- Belly of a mini drone: carries the cell and closes the pod, opened only with a tool.
- Datum: floor under the centre, y to the rear, z up, mm.
- Pod ring above: underside z 15.5, bore radius 17.1, outside 18.1.
- Four motor arms run out from the ring along the diagonals, underside also z 15.5. Their floors, 1.3 thick, have clearance holes for the screws.
- Screws 1.4 × 6 from below, at radius 20, 1 mm off each diagonal away from the y axis. Thread starts at z 16.8, pilots end at z 20.8.
- Cell 27 (x) × 20.5 × 8, 7.5 g, base at z 6.95.
- Switch handle, 1.5 square, at (−2.2, −13.3), moves ±1 in x, tip at z 3.65.
- Emitter tube, 4.0 diameter, at (4.6, −13.3), ends at z 6.
- Charge socket nose, 3.4 diameter, at (−4.6, 13.7), ends at z 6.
- Light receiver, 5 × 7, centred at (2.6, 9), z 3.95 to 6.75; legs rise at y 14.3. Its 4 mm lens at y 8.05 looks down and must see to both sides.
- 1 m drops.
- 200,000 a year.

The ring and the cell settle the shape: a round tub of 18.1 mm radius with its floor's inner face at z 6.95. I mould it in ABS with 0.95 mm walls.

Ribs hold the cell with 0.25 mm of play at their feet and open upward, so it slides in. The four side ribs rise past the tub's edge into the pod ring and centre the cover there. A separate 1.1 mm wall keeps the charge socket off the cell.

Four lugs, 1.4 mm thick, take the screws. With the heads at z 14.1, the screws reach 3.3 mm into the bosses and stop 0.7 mm short of the pilots' ends.

The receiver hangs lower than the floor, so it gets a well of its own. Guards before and behind the lens end at z 1.65, below the lens but clear of the ground, and the 5.2 mm gap between them is open to both sides. The openings for the receiver, the switch and the emitter have lead-ins from inside, so these parts find their way as the cover goes on.

The model, in CadQuery:

```python
"""Battery cover."""

import math
import cadquery as cq

WALL = 0.95
DRAFT = 1.0
FIT_DRAFT = 0.7  # draft of bores, posts and ribs


def polar(radius, degrees):
    return radius * math.cos(math.radians(degrees)), radius * math.sin(math.radians(degrees))


def lean(height, degrees=DRAFT):
    return height * math.tan(math.radians(degrees))


POD_BORE_R = 17.1
TUB_R = 18.1
BELLY_Z = 6.0
BELLY_EDGE_R = 1.4
TUB_FLOOR_Z = BELLY_Z + WALL
MOTOR_ARM_Z = 15.5
LUG_T, LUG_R, LUG_ROOT_W, PILOT_PLAY = 1.4, 1.8, 5.2, 0.15
DECK_SCREW_R, DECK_SCREW_ASIDE = 20.0, -1.0
MOTOR_ANGLES = (45, 135, 225, 315)
CLEARANCE_D = 1.7
DECK_SCREW_Z = MOTOR_ARM_Z - LUG_T
LEG_PITCH = 2.54
SLEEVE_D = 4.0
CELL_L = 27.0
CELL_W = 20.5
CELL_T = 8.0
CELL_PLAY = 0.25
SIDE_RIB_X, END_RIB_Y, CELL_RIB_TOP_Z = 9.0, 6.0, 11.5
STRIP_Y = 13.3
SWITCH_AT = (-2.2, -STRIP_Y)
SWITCH_TRAVEL = 2.0
HANDLE_W = 1.5
DOWN_EMITTER_AT = (4.6, -STRIP_Y)
JACK_AT = (-4.6, 13.7)
JACK_BODY = (4.4, 3.6)
JACK_NOSE_D = 3.4
JACK_PLAY = 0.3
JACK_WALL_T = 1.1
BELLY_PLAY, LEAD_IN = 0.45, 0.4
RECEIVER_AT, RECEIVER_BODY, RECEIVER_LEG, RECEIVER_BEND = (2.6, 14.3), (5.0, 6.95, 2.8), (0.5, 0.4), 1.8
RECEIVER_BACK_Z, RECEIVER_LENS_R = TUB_FLOOR_Z - 0.2, 2.0
RECEIVER_FACE_Z = RECEIVER_BACK_Z - RECEIVER_BODY[2]
RECEIVER_END_Y = RECEIVER_AT[1] - RECEIVER_BEND - RECEIVER_BODY[1]
RECEIVER_LENS_Y = RECEIVER_END_Y + RECEIVER_BODY[0] / 2
RECEIVER_LEGS_W = 2 * LEG_PITCH + RECEIVER_LEG[0]
WELL_W, WELL_L = RECEIVER_LEGS_W + 2 * BELLY_PLAY, RECEIVER_AT[1] + RECEIVER_LEG[1] / 2 - RECEIVER_END_Y + 2 * BELLY_PLAY
WELL_AT = (RECEIVER_AT[0], RECEIVER_END_Y - BELLY_PLAY + WELL_L / 2)
WELL_FLOOR_Z, LENS_GUARD_Z, LENS_GAP = RECEIVER_FACE_Z - 0.1, RECEIVER_FACE_Z - RECEIVER_LENS_R - 0.3, 5.2


def on_arm(angle, out, aside):
    """A point along the motor arm at that angle, and aside from it toward the y axis."""
    (x, y), (u, v) = polar(out, angle), polar(aside if angle % 180 < 90 else -aside, angle + 90)
    return x + u, y + v


def arm_places(out, aside, z):
    return [cq.Location((*on_arm(angle, out, aside), z), (0, 0, 1), angle) for angle in MOTOR_ANGLES]


def rounded_block(at, z, length, width, corner, height, taper):
    """A block with rounded corners, from z up or down by the height, narrowing by the taper"""
    outline = cq.Sketch().rect(length, width).vertices().fillet(corner)
    return cq.Workplane("XY", origin=(*at, z)).placeSketch(outline).extrude(height, taper=taper)


def tub_bowl(inset):
    """The battery cover's bowl; with an inset, the room in it."""
    floor, r = BELLY_Z + inset, TUB_R - inset
    return (
        cq.Workplane("XZ")
        .polyline([(0, floor), (r - lean(MOTOR_ARM_Z - floor), floor), (r, MOTOR_ARM_Z), (0, MOTOR_ARM_Z)])
        .close()
        .revolve(360, (0, 0), (0, 1))
        .faces("<Z")
        .edges()
        .fillet(BELLY_EDGE_R - inset)
    )


def rib_wedge(plane, middle, foot, top):
    """The drafted thickness of a rib, WALL at its top, seen along the rib"""
    half_top = WALL / 2
    half_foot = half_top + lean(top - foot, FIT_DRAFT)
    return (
        cq.Workplane(plane)
        .polyline([(middle - half_foot, foot), (middle + half_foot, foot), (middle + half_top, top), (middle - half_top, top)])
        .close()
        .extrude(TUB_R, both=True)
    )


def cell_ribs():
    """Ribs round the cell; those at its sides rise into the pod's ring as pilots"""
    wall_r, foot, pilot_z = TUB_R - WALL / 2 - 0.1, TUB_FLOOR_Z - 0.1, MOTOR_ARM_Z + 0.8
    end_x, side_y = math.sqrt(wall_r**2 - END_RIB_Y**2), math.sqrt(wall_r**2 - SIDE_RIB_X**2)
    cell_x, cell_y, opens = CELL_L / 2 + CELL_PLAY, CELL_W / 2 + CELL_PLAY, lean(CELL_RIB_TOP_Z - foot)
    pilot_y = math.sqrt((POD_BORE_R - PILOT_PLAY) ** 2 - (SIDE_RIB_X + WALL / 2) ** 2)
    end_rib = (
        cq.Workplane("XZ", origin=(0, END_RIB_Y, 0))
        .polyline([(cell_x, foot), (end_x - 0.15, foot), (end_x, CELL_RIB_TOP_Z), (cell_x + opens, CELL_RIB_TOP_Z)])
        .close()
        .extrude(WALL, both=True)
        .intersect(rib_wedge("YZ", END_RIB_Y, foot, CELL_RIB_TOP_Z))
    )
    side_rib = (
        cq.Workplane("YZ", origin=(SIDE_RIB_X, 0, 0))
        .polyline([
            (cell_y, foot),
            (side_y - 0.15, foot),
            (side_y, MOTOR_ARM_Z),
            (pilot_y, MOTOR_ARM_Z),
            (pilot_y - 0.2, pilot_z),
            (pilot_y - 1.2, pilot_z),
            (cell_y + opens, CELL_RIB_TOP_Z),
        ])
        .close()
        .extrude(WALL, both=True)
        .intersect(rib_wedge("XZ", SIDE_RIB_X, foot, pilot_z))
    )
    return side_rib.union(end_rib).mirror("XZ", union=True).mirror("YZ", union=True)


def receiver_well():
    """The receiver's well from outside: open to both sides at the lens, with a guard before and behind it"""
    top = BELLY_Z + WALL / 2
    well = rounded_block(WELL_AT, top, WELL_W + 2 * WALL, WELL_L + 2 * WALL, BELLY_PLAY + WALL, LENS_GUARD_Z - top, FIT_DRAFT)
    front, back, under = RECEIVER_LENS_Y - LENS_GAP / 2, RECEIVER_LENS_Y + LENS_GAP / 2, WELL_FLOOR_Z - WALL
    gaps = (
        cq.Workplane("YZ", origin=(WELL_AT[0], 0, 0))
        .polyline([(front - 0.1, 0), (back + 0.1, 0), (back, RECEIVER_FACE_Z), (front, RECEIVER_FACE_Z)])
        .close()
        .polyline([(back + WALL + 0.1, 0), (TUB_R, 0), (TUB_R, under), (back + WALL + 0.2, under)])
        .close()
        .extrude(WELL_W, both=True)
    )
    return well.cut(gaps)


def belly_openings():
    """For the receiver, the down emitter and the switch's handle, with lead-ins from inside, and for the charge socket, without one"""
    mouth_z = TUB_FLOOR_Z - LEAD_IN
    openings = (
        (WELL_AT, WELL_W, WELL_L, BELLY_PLAY, WELL_FLOOR_Z),
        (SWITCH_AT, HANDLE_W + SWITCH_TRAVEL + 2 * BELLY_PLAY, HANDLE_W + 2 * BELLY_PLAY, BELLY_PLAY, BELLY_Z),
    )
    r, top = SLEEVE_D / 2 + BELLY_PLAY, mouth_z + 1.5 * LEAD_IN
    ways = (
        cq.Workplane("XZ", origin=(*DOWN_EMITTER_AT, 0))
        .polyline([(0, BELLY_Z), (r, BELLY_Z), (r, mouth_z), (r + LEAD_IN, top), (0, top)])
        .close()
        .revolve(360, (0, 0), (0, 1))
    )
    jack = cq.Workplane("XY", origin=(*JACK_AT, BELLY_Z)).circle(JACK_NOSE_D / 2 + JACK_PLAY).extrude(WALL + 0.1)
    ways = ways.union(jack)
    for at, length, width, corner, floor in openings:
        for height, taper in ((floor - mouth_z, FIT_DRAFT), (1.5 * LEAD_IN, -30)):
            ways = ways.union(rounded_block(at, mouth_z, length, width, corner, height, taper))
    return ways


def make_battery_cover():
    cover = tub_bowl(0).union(receiver_well())
    # Lugs under the motor arms take the four screws that close the pod
    root, tip = TUB_R - WALL - DECK_SCREW_R, LUG_R / 2
    outline = (
        cq.Sketch()
        .polygon([
            (root, -LUG_ROOT_W / 2),
            (tip, -0.8 * LUG_R),
            (tip, 0.8 * LUG_R),
            (root, LUG_ROOT_W / 2),
            (root, -LUG_ROOT_W / 2),
        ])
        .circle(LUG_R)
        .circle(CLEARANCE_D / 2, mode="s")
        .clean()
    )
    lug = cq.Workplane("XY").placeSketch(outline).extrude(LUG_T)
    for place in arm_places(DECK_SCREW_R, DECK_SCREW_ASIDE, DECK_SCREW_Z):
        cover = cover.union(cq.Workplane(obj=lug.val().moved(place)))
    cover = cover.cut(tub_bowl(WALL)).cut(belly_openings()).union(cell_ribs())
    # A wall between the charge socket and the cell
    jack_wall = rounded_block(
        (JACK_AT[0], CELL_W / 2 + CELL_PLAY + JACK_WALL_T / 2),
        TUB_FLOOR_Z - 0.1,
        JACK_BODY[0] + 0.4,
        JACK_WALL_T,
        0.3,
        CELL_T,
        FIT_DRAFT,
    )
    return cover.union(jack_wall)


result = make_battery_cover()
```
